- Closes a drone's centre frame from below against spray and dust. Datum: frame centre in the boom plane.
- Frame plate's underside: 22.5 mm below datum.
- Canopy rim above, 1 mm seam, quarter outline: (62, 151), (82, 164), (104, 164), (153, 115), radii 20, 20, 30, 24.
- Four 37 mm boom collars cross the wall on the diagonals.
- Screw heads of 5.5 mm under the plate: 112 and 170 mm out, 20 mm either side of each diagonal; also (±50, ±128), (±80, ±36), (±40, 0), (0, ±40), (±35, -99).
- M3 screws that pass through: (±137, ±30), (-102, 10), (-138, 10), (138, -10).
- Grommets, 24 mm: (±23, -128), (108, -12).
- Leg sockets, 31 x 44 mm: (±122.7, ±66).
- Load: its own weight and three hose tees. Sun, spray mist. 240 a year.

It is a shallow tray that carries almost nothing, and only 240 are needed, so I vacuum form it from ASA, which stands sunlight. One tool makes it, and the wall is 1.5 mm.

Forming asks for draft and soft edges: the sides lean 3 degrees and the floor's edge has a 5 mm radius. The rim follows the canopy's outline and stops 0.5 mm below the boom plane, its half of the seam.

The floor lies flat against the plate. Screw heads therefore need holes of 8 mm, or they would hold the floor off. Where screws pass through and clamp the floor, the holes are 3.4 mm. Grommets get 25 mm windows. The leg sockets bolt straight to the plate through windows of 38 x 48 mm, so landing loads never touch the plastic. Half-round notches of 37 mm fit the collars. Router and jig cut all openings after forming.

The part in build123d (millimetres):

```python
"""Lower shell."""

import functools
import math
from build123d import *

ARM_Z = 418  # boom plane above the ground
CORNER = 4.5
CLEAR = {3: 3.4, 4: 4.5, 5: 5.5}  # clearance holes
FRAME_H = 20  # boom plane to the frame plate's upper face
BOTTOM_T = 2.5
CLAMP_AT = (112, 170)
CLAMP_BOLT = 20
BRACKET_X = 137
BRACKET_Y = 30
SPACER_AT = (50, 128)
LEAD_HOLE = (23, -128)
PUMP_LEAD_HOLE = (108, -12)
LEAD_CLAMP_Y = -99
LEAD_CLAMP_REACH = 12
LID_SCREWS = (160, 72)
BOARD_SCREW = (40, 0)
SHELL_X, SHELL_WALL, SHELL_DRAFT, SEAM = 153, 1.5, 3, 1
SHELL_CORNERS = [(62, 151, 20), (82, 164, 20), (104, 164, 30), (SHELL_X, 115, 24)]  # a quarter of the rim: x, y, radius
LOWER_DEPTH, LOWER_EDGE = FRAME_H + BOTTOM_T + SHELL_WALL, 5
HEAD_HOLE_D, LEG_WINDOW, LEAD_WINDOW_D = 8, (38, 48), 25
COLLAR_AT = 190
COLLAR_D = 37
COLLAR_L = 10
COLLAR_RIM_T = 3
TEE_AT = [(-92, 0), (-148, 0), (148, 0)]
TEE_D = 15
TEE_SCREW = 10
SKID_X = 268
FOAM_D = 34
SKID_Z = FOAM_D / 2
LEG_Y = 66
SPLAY = 21
LEG_TOP = (ARM_Z - FRAME_H - BOTTOM_T - SKID_Z) / math.cos(math.radians(SPLAY))
LEG_X = SKID_X - LEG_TOP * math.sin(math.radians(SPLAY))
HANGING = (Align.CENTER, Align.CENTER, Align.MAX)


def turned(x, y, degrees):
    c, s = math.cos(math.radians(degrees)), math.sin(math.radians(degrees))
    return x * c - y * s, x * s + y * c


def grid(dx, dy):
    return [(sx * dx / 2, sy * dy / 2) for sx in (-1, 1) for sy in (-1, 1)]


def outline(corners):
    """A sketch through (x, y, radius) corners, given anticlockwise."""
    with BuildSketch() as sketch:
        Polygon(*[c[:2] for c in corners], align=None)
        for x, y, r in corners:
            if r:
                fillet(sketch.vertices().sort_by_distance((x, y, 0))[0], r)
    return sketch.sketch


def both_sides(corners):
    return corners + [(-x, y, r) for x, y, r in reversed(corners)]


def four_quarters(corners):
    """corners run clockwise through the first quarter."""
    return both_sides([(x, -y, r) for x, y, r in corners] + corners[::-1])


BODY = Pos(0, 0, ARM_Z)
TEES = [BODY * Pos(x, y, -LOWER_DEPTH - TEE_D / 2) * Rot(0, 0, a) for (x, y), a in zip(TEE_AT, (180, 90, -90))]
CLAMP_HOLES = [turned(r, s * CLAMP_BOLT, 45 + 90 * k) for k in range(4) for r in CLAMP_AT for s in (1, -1)]
BRACKET_HOLES = grid(2 * BRACKET_X, 2 * BRACKET_Y)
SPACER_HOLES, LID_HOLES = grid(2 * SPACER_AT[0], 2 * SPACER_AT[1]), grid(*LID_SCREWS)
LEG_CENTRES = grid(2 * LEG_X, 2 * LEG_Y)
BOARD_HOLES = [turned(*BOARD_SCREW, 90 * k) for k in range(4)]
LEAD_HOLES = [(s * LEAD_HOLE[0], LEAD_HOLE[1]) for s in (-1, 1)] + [PUMP_LEAD_HOLE]
PILLAR_HOLES = [(s * (LEAD_HOLE[0] + LEAD_CLAMP_REACH), LEAD_CLAMP_Y) for s in (-1, 1)]
POST_HOLES = SPACER_HOLES + LID_HOLES + BOARD_HOLES + PILLAR_HOLES  # of all that stands on the bottom plate by one screw
TEE_HOLES = [tuple((tee * Pos(TEE_SCREW, -TEE_SCREW, 0)).position)[:2] for tee in TEES]


def shell_outline(inset):
    with BuildSketch() as rim:
        add(outline(four_quarters(SHELL_CORNERS)))
        if inset:
            offset(amount=-inset)
    return rim.sketch


@functools.cache
def lower_shell_body(inset):
    """The lower shell as a solid, bottom up."""
    with BuildPart() as body:
        extrude(shell_outline(inset), LOWER_DEPTH - inset, taper=SHELL_DRAFT)
        fillet(body.faces().sort_by(Axis.Z)[-1].edges(), LOWER_EDGE - inset)
    return body.part


BOOM_NOTCHES = [Rot(0, 0, 45 + 90 * k) * Pos(COLLAR_AT + COLLAR_RIM_T, 0, 0) * Rot(0, 90, 0) for k in range(4)]

with BuildPart() as shell:
    add(lower_shell_body(0))
    add(lower_shell_body(SHELL_WALL), mode=Mode.SUBTRACT)
    split(bisect_by=Plane.XY.offset(SEAM / 2))
    mirror(about=Plane.XY, mode=Mode.REPLACE)
    with Locations(*BOOM_NOTCHES):
        Cylinder(COLLAR_D / 2, 2 * COLLAR_L, align=HANGING, mode=Mode.SUBTRACT)
    with BuildSketch(Plane.XY.offset(-LOWER_DEPTH)):
        with Locations(*CLAMP_HOLES, *POST_HOLES):
            Circle(HEAD_HOLE_D / 2)
        with Locations(*BRACKET_HOLES, *TEE_HOLES):
            Circle(CLEAR[3] / 2)
        with Locations(*LEAD_HOLES):
            Circle(LEAD_WINDOW_D / 2)
        with Locations(*LEG_CENTRES):
            RectangleRounded(*LEG_WINDOW, CORNER)
    extrude(amount=SHELL_WALL, mode=Mode.SUBTRACT)

result = shell.part
```
